- Last gear of the drive that swings a table fan's head; it turns the crank at about 6 rpm.
- Datum: the crank's shoulder, on which the gear sits. Above it the crank's end is 10 mm round with two flats 7 mm apart, 5.9 mm long. A 3.5 mm screw with an 11 mm washer goes in on top.
- Driven by a nylon pinion, 24 mm away: 10 teeth, module 0.8, 20 degrees, shifted +0.25. It spans −3.7 to 6.3 mm, and lifts 7 mm at times without leaving mesh.
- Room above: 6.3 mm under the pinion's 10 mm round shank, which overhangs this gear's teeth, 8 mm under the hub of another wheel around the pinion's axis, and 11 mm under a shaft over the crank, where the screw's head and washer take 3.7 mm.
- Torque up to 0.8 N m, when the head is held.
- One per fan, 100,000 a year, in grease.

A 24 mm centre distance at module 0.8 makes 60 teeth in all, so this gear has 50 and reduces five to one. Its profile shift of −0.25 balances the pinion's, which keeps the centre distance standard.

The held head decides the width: 0.8 N m at 20 mm radius is 40 N on a tooth. Over 6 mm that is about 30 MPa in the pinion's small teeth, which sit in the same mesh. When the pinion is lifted, 2.7 mm of that width still engages.

The gear is moulded in acetal, unlike the nylon pinion, so the pair runs without seizing. The upper side is recessed to a 2.4 mm web, which keeps the walls even and the teeth round.

A 15 mm hub keeps the full 6 mm height. That is 0.1 mm more than the crank's end, so the washer clamps the gear and not the crank. The bore has flats with 0.1 mm of play to carry the torque.

The model, in FreeCAD:

```python
"""Crank gear. The crank's shoulder is at z = -15; z = 0 is the axis of the shaft over the crank."""

from math import acos, atan2, cos, degrees, hypot, pi, radians, sin, tan
import FreeCAD as App
import Part
from FreeCAD import Vector

WALL = 2.4
POSE_SWIVEL = -2
MOTOR_REAR = -36
SHAFT_D = 8
MODULE, WHEEL_TEETH, PINION_TEETH, GEAR_TEETH, SHIFT, BACKLASH = 0.8, 45, 10, 50, 0.25, 0.15
WORM_R = SHAFT_D / 2 - MODULE
WHEEL_AT = (WORM_R + MODULE * WHEEL_TEETH / 2, 24)
MESH = degrees(acos(-WHEEL_AT[0] / (MODULE * (PINION_TEETH + GEAR_TEETH) / 2)))
CRANK_AT = (0, WHEEL_AT[1] - WHEEL_AT[0] * tan(radians(MESH)))
GEAR_Z = -15
GEAR_W = 6
CRANK_D = 11
CRANK_FLATS = 7
THROW = 12.5
ROCKER = (19, 3.5)
LINK_L = 70
SWIVEL = radians(-POSE_SWIVEL)
TO_ROCKER = (
    ROCKER[0] * cos(SWIVEL) - ROCKER[1] * sin(SWIVEL),
    ROCKER[0] * sin(SWIVEL) + ROCKER[1] * cos(SWIVEL) - (CRANK_AT[1] - MOTOR_REAR),
)
REACH = hypot(*TO_ROCKER)
CRANK_ANGLE = degrees(atan2(TO_ROCKER[1], TO_ROCKER[0]) + acos((REACH ** 2 + THROW ** 2 - LINK_L ** 2) / (2 * THROW * REACH)))


def gear(teeth, z, phase=0.0, shift=0.0, thin=BACKLASH):
    """An involute outline of 20 degrees, with a tooth at the angle phase."""
    pitch, angle = MODULE * teeth / 2, radians(20)
    base, root, tip = pitch * cos(angle), pitch + MODULE * (shift - 1.25), pitch + MODULE * (shift + 1)
    middle = (root + tip) / 2

    def flank(r, side, turn):
        roll = acos(min(base / r, 1))
        half = (MODULE * (pi / 2 + 2 * shift * tan(angle)) - thin) / (2 * pitch) + tan(angle) - angle - tan(roll) + roll
        return Vector(r * cos(turn + side * half), r * sin(turn + side * half), z)

    step = 2 * pi / teeth
    outline = []
    for i in range(teeth):
        turn = radians(phase) + i * step
        gap = turn + step / 2
        outline += [
            Part.Arc(flank(root, -1, turn), flank(middle, -1, turn), flank(tip, -1, turn)).toShape(),
            Part.LineSegment(flank(tip, -1, turn), flank(tip, 1, turn)).toShape(),
            Part.Arc(flank(tip, 1, turn), flank(middle, 1, turn), flank(root, 1, turn)).toShape(),
            Part.Arc(
                flank(root, 1, turn),
                Vector(root * cos(gap), root * sin(gap), z),
                flank(root, -1, turn + step),
            ).toShape(),
        ]
    return Part.Wire(outline)


def flats(z, height, grow=0.0):
    """A round bar with two flats, from z up."""
    width = CRANK_FLATS + grow
    bar = Part.makeCylinder((CRANK_D - 1 + grow) / 2, height, Vector(0, 0, z))
    return bar.common(Part.makeBox(2 * CRANK_D, width, height, Vector(-CRANK_D, -width / 2, z)))


recess_r = MODULE * (GEAR_TEETH - 8.5) / 2
recess_depth = GEAR_W - WALL
recess = Part.makeCone(
    recess_r,
    recess_r - recess_depth * tan(radians(5)),
    recess_depth,
    Vector(0, 0, GEAR_Z + GEAR_W),
    Vector(0, 0, -1),
)
boss = Part.makeCylinder((CRANK_D + 4) / 2, GEAR_W, Vector(0, 0, GEAR_Z))

outline = gear(GEAR_TEETH, GEAR_Z, MESH + 180 + 180 / GEAR_TEETH - CRANK_ANGLE, -SHIFT)
result = (
    Part.Face(outline)
    .extrude(Vector(0, 0, GEAR_W))
    .cut(recess.cut(boss))
    .cut(flats(GEAR_Z, GEAR_W, 0.1))
)
Part.show(result)
```
